In a spin coater that grips wafers by vacuum, this part connects a bought solenoid operator to the chuck's line and to a vent. Datum: the operator's axis at the top of the base plate, z upward, in mm.

- Operator: M16 × 1 stud, 6 long; flange face at z 36 with an O-ring 16 × 1.5 under it. Its plunger, 10 across, carries a rubber pad of 6. Without current a spring presses the pad down at z 26 with 2.2 N and must keep the vent shut; with current it lifts 1.5.
- The operator's pump port has a 2.5 bore; no passage may be narrower.
- Chuck line: G1/8 fitting, axis at z 26, seated at y −25.
- Vent: G1/8 breather on the axis, reached from below through a 22 hole in the base.
- Both G1/8 studs are 6 long and carry their own O-rings.
- Base: 6 thick, with 4.5 holes at x ±12, y −14.
- Vacuum to 87 kPa below atmosphere; traces of photoresist, acetone and isopropanol.
- 200 a year.

The vent has to stay shut on spring force alone, so the seat comes first. It is a raised rim, 4.5 across with a 3 bore. At 87 kPa, air can lift the pad with at most 15.9 mm² × 0.087 = 1.4 N, against 2.2 N of spring. A rim as wide as the 6 pad would allow 2.5 N and could leak.

The block is milled from 6061, which acetone and isopropanol do not attack, and anodised. Top face, chamber and seat are cut in one set-up, because the pad closes 10 below the flange.

The chamber is 15 across, leaving 2.5 round the plunger for air. A recess 1.15 deep squeezes the operator's O-ring by 0.35.

The vent runs straight down to its port. The chuck's port enters from the side, level with the seat; its drill point stops 4 short of the chamber and a 3 bore joins them. Both ports have flat faces for the studs' O-rings. Two blind M4 threads in the underside take screws through the base.

The part in OpenSCAD (millimetres):

```openscad
// Valve block. The origin is the middle of its underside; the operator's axis stands at y = SEAT_Y.

$fn = 96;
eps = 0.01;

G18 = 9.73;  // ISO 228 G1/8, major diameter
FINE = 16;  // M16 x 1
PITCH = [[4, 0.7], [G18, 0.907], [FINE, 1]];
TAP_DRILL = [[4, 3.3], [G18, 8.8], [FINE, 15]];
DRILL_POINT = 118;
SEAL_RECESS = 19.8;  // for the solenoid's O-ring
SEAL_DEPTH = 1.15;
PORT_THREAD = 8;
VALVE_W = 36;
VALVE_L = 40;
VALVE_H = 36;
VALVE_CORNER = 2;
SEAT_Y = 5;
SEAT_D = 4.5;
SEAT_BORE = 3;
SEAT_Z = 26;  // the outlet to the chuck's line is level with the seat
SEAT_H = 2;
VALVE_SCREWS = [[-12, -9], [12, -9]];
VALVE_THREAD = 12;
CORE_THREAD = 6;
CAVITY_THREAD = CORE_THREAD + 2 * lookup(FINE, PITCH);
CAVITY_DEPTH = VALVE_H - SEAT_Z + SEAT_H;

// A round hole, down from z = 0.
module bore(d, depth) {
    translate([0, 0, -depth]) cylinder(d = d, h = depth + eps);
}

// What a drill takes away, down from z = 0, with its point.
module drilled(d, depth) {
    point = d / 2 / tan(DRILL_POINT / 2);
    rotate_extrude()
        polygon([[0, -depth - point], [d / 2, -depth], [d / 2, eps], [0, eps]]);
}

// A blind tapped hole, down from z = 0, drilled three pitches deeper than its thread.
module tapped(d, depth) {
    bore(d, depth);
    drilled(lookup(d, TAP_DRILL), depth + 3 * lookup(d, PITCH));
}

module valve_vent() {
    translate([0, SEAT_Y, 0]) rotate([180, 0, 0]) children();
}

module valve_outlet() {
    translate([0, -VALVE_L / 2, SEAT_Z]) rotate([90, 0, 0]) children();
}

module solenoid_port() {
    translate([0, SEAT_Y, VALVE_H]) children();
}

module body() {
    linear_extrude(VALVE_H) hull() {
        square([VALVE_W - 2 * VALVE_CORNER, VALVE_L], center = true);
        square([VALVE_W, VALVE_L - 2 * VALVE_CORNER], center = true);
    }
}

difference() {
    union() {
        difference() {
            body();
            solenoid_port() {  // valve chamber, tapped M16 x 1 for the solenoid
                bore(lookup(FINE, TAP_DRILL), CAVITY_DEPTH);
                bore(FINE, CAVITY_THREAD);
                bore(SEAL_RECESS, SEAL_DEPTH);
            }
        }
        translate([0, SEAT_Y, SEAT_Z - SEAT_H - eps])
            cylinder(d = SEAT_D, h = SEAT_H + eps);
    }

    // ISO 228 G1/8
    valve_outlet() tapped(G18, PORT_THREAD);
    valve_vent() tapped(G18, PORT_THREAD);

    // passages
    solenoid_port() drilled(SEAT_BORE, VALVE_H - PORT_THREAD);
    valve_outlet()
        drilled(SEAT_BORE, VALVE_L / 2 + SEAT_Y - lookup(FINE, TAP_DRILL) / 2 + 1);

    for (p = VALVE_SCREWS)
        translate(p) rotate([180, 0, 0]) tapped(4, VALVE_THREAD);
}
```
